Above the nose of a small quadcopter sits an action camera of 35 g, and this mount is the fixed half of its tilting hinge. It stands on a flat plate on two M2 screws, 23 mm apart; take the point midway between them as datum. The hinge axis runs across the aircraft, 8.5 mm behind the datum and 12 mm up.

The camera has two fingers, each 3 mm thick and 3.2 mm apart, with 3.3 mm holes. Their heels reach 4.2 mm below the axis and must be stopped at level and at 30 degrees up. Between those the setting must hold. A capacitor, 8 mm in diameter and 12 mm long, lies across the nose with its axis 2 mm behind the datum and 1.5 mm below the plate's top, and needs a seat. The plate, 1.5 mm thick, has a notch for it, open to the nose, 16 mm wide and reaching back to 6.3 mm behind the datum. On its back, the aircraft may put 3.4 N on the camera's top edge, 53 mm from the hinge. Yearly need: 200, for dry weather.

Clamping a hinge means that the outer prongs must move, while the stops want a solid floor. I get both from one piece of powder-printed PA12.

Three prongs take the two fingers with 0.1 mm of play a side. The middle prong is solid and 3 mm thick. The outer two stand on stalks only 2 mm thick, freed by slits down to 3.6 mm above the plate, so an M3 bolt bends them inward and squeezes the fingers. A hexagon pocket 2 mm deep keeps the nut from turning. The floor between the prongs lies 4.2 mm below the axis, where the heels meet it.

Two ears, 7.4 mm high, take the M2 screws, and a hollow of 4.15 mm radius in the body's lower front edge seats the capacitor. It reaches round only 32 degrees of the can, a strip 2.3 mm wide, so the can must be glued in. The weak case is a push on the camera with the heels on the floor and the bolt slack. I expect yielding from about 15 N, against 3.4 N asked; that is to be tested.

The model, in CadQuery:

```python
"""Camera mount. Two ears on the nose screws, a seat for the capacitor, and three prongs; z = 0 on the plate's top. The nose points to -y; the brief's datum is at y = -64."""

import math

import cadquery as cq

PLATE_T = 1.5
STANDOFF_L = 18
BELLY_Z = 10.5
STANDOFF_Z = BELLY_Z + PLATE_T
MAIN_Z = STANDOFF_Z + STANDOFF_L
ARM_Z = MAIN_Z + PLATE_T
NOSE_POST = (11.5, -64)
M3_CLEAR = 3.3
SLEEVE_R = 3.4
HINGE_Y = -55.5
HINGE_Z = 43.5
HINGE_R = 4
MOUNT_W = 19
EAR_H = 7.4
MOUNT_FRONT = HINGE_Y - HINGE_R
MOUNT_BACK = HINGE_Y + HINGE_R
HEEL = 4.2
PRONG_T, FINGER_T, FINGER_PLAY = 3, 3, 0.1
STALK_T, STALK_ROOT, STALK_SLIT, NUT_POCKET = 2, 3.6, 1, 2  # the outer prongs stand on stalks that the bolt bends
CAN_D, CAN_L, CAN_Y, CAN_Z = 8, 12, -62, 30

(x, y), half, hinge = NOSE_POST, MOUNT_W / 2, (HINGE_Y, HINGE_Z - ARM_Z)
floor, gap, ear = hinge[1] - HEEL, FINGER_T + 2 * FINGER_PLAY, x - SLEEVE_R + 0.1
stalk, boss = PRONG_T / 2 + gap, hinge[1] - HINGE_R

outline = [(ear, MOUNT_FRONT), (ear, y), (x + SLEEVE_R - 0.1, y), (13.5, -56.5), (half, -52.3), (half, MOUNT_BACK)]
ears = (
    cq.Workplane("XY")
    .polyline(outline + [(-px, py) for px, py in reversed(outline)])
    .close()
    .extrude(EAR_H)
    .edges("|Z")
    .filter(lambda e: abs(e.Center().y - MOUNT_FRONT) < 0.01)
    .fillet(1)
    .edges("|Z")
    .filter(lambda e: abs(e.Center().y + 56.5) < 0.01)
    .fillet(2)
)
sleeves = (
    cq.Workplane("XY")
    .transformed(rotate=(0, 0, 90))
    .pushPoints([(y, -x), (y, x)])
    .circle(SLEEVE_R)
    .extrude(EAR_H)
)

block = (
    cq.Workplane("YZ")
    .moveTo(MOUNT_FRONT, 0)
    .lineTo(MOUNT_BACK, 0)
    .lineTo(MOUNT_BACK, hinge[1])
    .threePointArc((HINGE_Y, hinge[1] + HINGE_R), (MOUNT_FRONT, hinge[1]))
    .close()
    .extrude(half, both=True)
)
bolt = cq.Workplane("YZ").center(*hinge).circle(M3_CLEAR / 2).extrude(half + 1, both=True)

slots = (
    cq.Workplane("XZ", origin=(0, MOUNT_BACK, 0))
    .polyline([(PRONG_T / 2, floor), (stalk - STALK_SLIT, floor), (stalk - STALK_SLIT, STALK_ROOT), (stalk, STALK_ROOT),
               (stalk, boss + 3 * HINGE_R), (PRONG_T / 2, boss + 3 * HINGE_R)])
    .close()
    .polyline([(stalk + STALK_T, STALK_ROOT), (ear, STALK_ROOT), (ear, EAR_H), (half, EAR_H), (half, boss), (stalk + STALK_T, boss)])
    .close()
    .extrude(2 * HINGE_R + 1)
)

# pocket for the M3 lock nut
nut = (
    cq.Workplane("YZ", origin=(-half, 0, 0))
    .center(*hinge)
    .polygon(6, 5.7 / math.cos(math.pi / 6))
    .extrude(NUT_POCKET)
)

can = (
    cq.Workplane("YZ")
    .center(CAN_Y, CAN_Z - ARM_Z)
    .circle(CAN_D / 2 + 0.15)
    .extrude((CAN_L + 1) / 2, both=True)
)
screws = cq.Workplane("XY").pushPoints([(x, y), (-x, y)]).circle(1.2).extrude(EAR_H)

result = (
    ears.union(sleeves)
    .union(block)
    .cut(bolt)
    .cut(slots)
    .cut(slots.mirror("YZ"))
    .cut(nut)
    .cut(can)
    .cut(screws)
)
```
